Behind each corner plate of a seafloor crawler, the inner end of a rotating shaft needs a bearing support that also keeps an angle sensor dry at 10 m. Measured inward from the plate's face, the 47 × 12 mm bearing lies between 40 and 52 mm and presses sideways with up to 2,100 N, and the sensor, 24 mm across and 12 mm long with two M3 screws 30 mm apart, starts at 62 mm and is turned by a 4 mm rod that comes through the shaft. The plate offers four M5 threads on a 48 mm square, round a second bearing of the same size that stands 7 mm out of its face, the far end must take the crawler's standard screwed cap (M47 × 1, O-ring land 47.9 mm, spigot 15 mm long and hollow, 40 mm inside), and eight are needed a year.

Bearing, rod and sensor share one axis, so this is a turned piece in 6061-T6, black anodised. It is bored from both ends.

The front bore is 47.01 mm, a sliding fit for the outer ring, and ends 0.3 mm behind the bearing as end float. Round its mouth a step 51 mm wide and 1.2 mm deep holds a 1.5 mm O-ring against the plate, squeezed by 20%. The bore also slides over the plate's own bearing, which centres the cup and backs the O-ring from inside. The flange is 62 mm square and 8 mm thick, with its corners turned off.

A wall 7.7 mm thick separates bearing and sensor and takes the sensor's two M3 threads. Its 5 mm hole has a cone that guides the 4 mm rod in, since nobody can see the tip from the front. Behind the wall is a room 19 mm deep, with the cap's thread and seal bore; the last 8 mm of the sensor stand inside the cap's hollow spigot. The sensor goes in last from that open end, with the rod in sight. The outside is 55 mm, which leaves 3.5 mm round the seal bore.

The model, in CadQuery:

```python
"""Bearing cup. Its face on the plate lies at z = 0, and inward is -z.

PLATE_X, INNER_BEARING_X and POT_X are distances from the crawler's middle plane.
"""

import cadquery as cq

PLATE_X = 225
B6005 = (25, 47, 12)
CUP_D, CUP_L, CUP_FLANGE, CUP_FLANGE_D, CUP_FLANGE_T, CUP_SCREWS = 55, 81, 62, 80, 8, 48
INNER_BEARING_X = 173
END_FLOAT = 0.3
POT_X = 163
POT_SCREWS = 30
MAIN_SEAT_D = B6005[1] + 0.01
CAN_BORE = 46
CAN_THREAD = 47
CAN_LAND = 48
CLEAR = {2.5: 2.9, 3: 3.4, 4: 4.5, 5: 5.5, 6: 6.6}


def profile(*corners):
    """The half section of a turned piece as (radius, z), from corners (diameter, z) or (diameter, z, chamfer)."""
    points = [cq.Vector(c[0] / 2, c[1], 0) for c in corners]
    out = []
    for k, (corner, p) in enumerate(zip(corners, points)):
        near = (points[k - 1], points[(k + 1) % len(points)])
        out += [p + (q - p).normalized() * corner[2] for q in near] if len(corner) > 2 else [p]
    return [(p.x, p.y) for p in out]


MOUTH_L = 7
MOUTH_THREAD_L = 16


def mouth(z, way):
    """From the end at z inward: seal bore, thread, plain bore."""
    stations = [(CAN_LAND, 0, 0.5), (CAN_LAND, MOUTH_L), (CAN_THREAD, MOUTH_L), (CAN_THREAD, MOUTH_THREAD_L), (CAN_BORE, MOUTH_THREAD_L)]
    return [(d, z + way * u, *rest) for d, u, *rest in stations]


CUP_RING_D, CUP_RING_DEPTH, CUP_RELIEF_D, CUP_GUIDE_D, CUP_CONE_D = 51, 1.2, 40, 5, 10
CUP_SEAT_Z, CUP_POT_Z = INNER_BEARING_X - END_FLOAT - PLATE_X, POT_X - PLATE_X
CUP_WALL_Z = CUP_SEAT_Z - 2
CUP_SECTION = profile((CUP_D, -CUP_L, 1), (CUP_D, -CUP_FLANGE_T), (CUP_FLANGE_D, -CUP_FLANGE_T, 0.5), (CUP_FLANGE_D, 0, 0.5),
                      (CUP_RING_D, 0), (CUP_RING_D, -CUP_RING_DEPTH), (MAIN_SEAT_D, -CUP_RING_DEPTH, 0.3), (MAIN_SEAT_D, CUP_SEAT_Z),
                      (CUP_RELIEF_D, CUP_SEAT_Z), (CUP_RELIEF_D, CUP_WALL_Z), (CUP_CONE_D, CUP_WALL_Z), (CUP_GUIDE_D, CUP_WALL_Z - 1.5),
                      (CUP_GUIDE_D, CUP_POT_Z), (CAN_BORE, CUP_POT_Z), *mouth(-CUP_L, 1)[::-1])

flange_holes = (
    cq.Workplane("XY")
    .rarray(CUP_SCREWS, CUP_SCREWS, 2, 2)
    .circle(CLEAR[5] / 2)
    .extrude(-CUP_FLANGE_T)
)
pot_holes = (
    cq.Workplane("XY", origin=(0, 0, CUP_WALL_Z))
    .rarray(POT_SCREWS, 1, 2, 1)
    .circle(3 / 2)
    .extrude(CUP_POT_Z - CUP_WALL_Z)
)

result = (
    cq.Workplane("XZ")
    .polyline(CUP_SECTION)
    .close()
    .revolve(360, (0, 0, 0), (0, 1, 0))
    .intersect(cq.Workplane("XY").rect(CUP_FLANGE, CUP_FLANGE).extrude(-CUP_L))
    .cut(flange_holes)
    .cut(pot_holes)
)
```
